Design the fixed upright tail surface of a slow model aircraft. Datum: the rudder's hinge line, at the height of the boom's axis.

- Boom: 9.525 mm square. The fin is fixed to its right side. The boom ends 11 mm ahead of the datum.
- Tailplane: its upper face touches the boom's underside, 4.76 mm below the datum, and runs from 126 to 10 mm ahead. The elevator behind it swings up 20 degrees.
- Rudder: 4 mm thick, hinged by tape on the right face. Its front edge stands 1 mm behind the hinge line from 6 to 136 mm up, and is bevelled back by 30 degrees toward the left face, so that it clears a square edge on the fin. Above that, up to 160 mm, it reaches 28 mm ahead of the line, and it swings 30 degrees each way.

Side load is about 1.4 N, 80 mm up. Mass counts double this far back. Fifty a year.

A flat plate is enough at this speed, and every gram at the tail has to be balanced. I use rigid 150 kg/m³ foam, 4 mm thick to match the rudder, so that the hinge tape lies on one level face. It is laser cut, with no bending.

The foot reaches down to the tailplane and covers the boom's whole side over 119 mm. That gives about 1,130 mm² of glue, and the tailplane braces the lower edge. Just above the boom the fin is about 127 mm long, with a section modulus of 127 × 4² / 6 = 339 mm³. The side load bends it with 1.4 × 75 = 105 N·mm, or 0.31 MPa.

The rear edge stops 1 mm ahead of the hinge line. From 134 mm up it steps forward to 30 mm, which leaves a 2 mm gap round the rudder's forward part. The notch's inner corner is rounded by 2 mm. The lower rear corner slopes up from the boom's end, clear of the elevator. The leading edge leans back 16 mm and ends in a 25 mm radius.

The model, in CadQuery:

```python
"""Fin. x is its height above the boom's axis."""

import cadquery as cq

BOOM = 9.525
BOOM_END = 879
FIN_T = 4
HINGE_GAP = 2
FIN_FRONT, FIN_TOP_FRONT, FIN_TOP, FIN_R, RUDDER_HINGE = 760, 776, 160, 25, 890
BALANCE_LENGTH, BALANCE_HEIGHT = 28, 24  # the rudder's horn balance
RUDDER_FOOT = 6


def round_corner(body, x, y, radius):
    corner = cq.selectors.NearestToPointSelector((x, y, FIN_T / 2))
    return body.edges(corner).fillet(radius)


BALANCE_FOOT = FIN_TOP - BALANCE_HEIGHT

notch, foot, ahead = BALANCE_FOOT - HINGE_GAP, -BOOM / 2, lambda station: RUDDER_HINGE - station
part = (
    cq.Workplane("XY")
    .polyline([
        (foot, ahead(FIN_FRONT)),
        (foot, ahead(BOOM_END)),
        (RUDDER_FOOT, HINGE_GAP / 2),
        (notch, HINGE_GAP / 2),
        (notch, BALANCE_LENGTH + HINGE_GAP),
        (FIN_TOP, BALANCE_LENGTH + HINGE_GAP),
        (FIN_TOP, ahead(FIN_TOP_FRONT)),
    ])
    .close()
    .extrude(FIN_T)
)
part = round_corner(part, FIN_TOP, ahead(FIN_TOP_FRONT), FIN_R)
part = round_corner(part, notch, BALANCE_LENGTH + HINGE_GAP, HINGE_GAP)

result = part
```
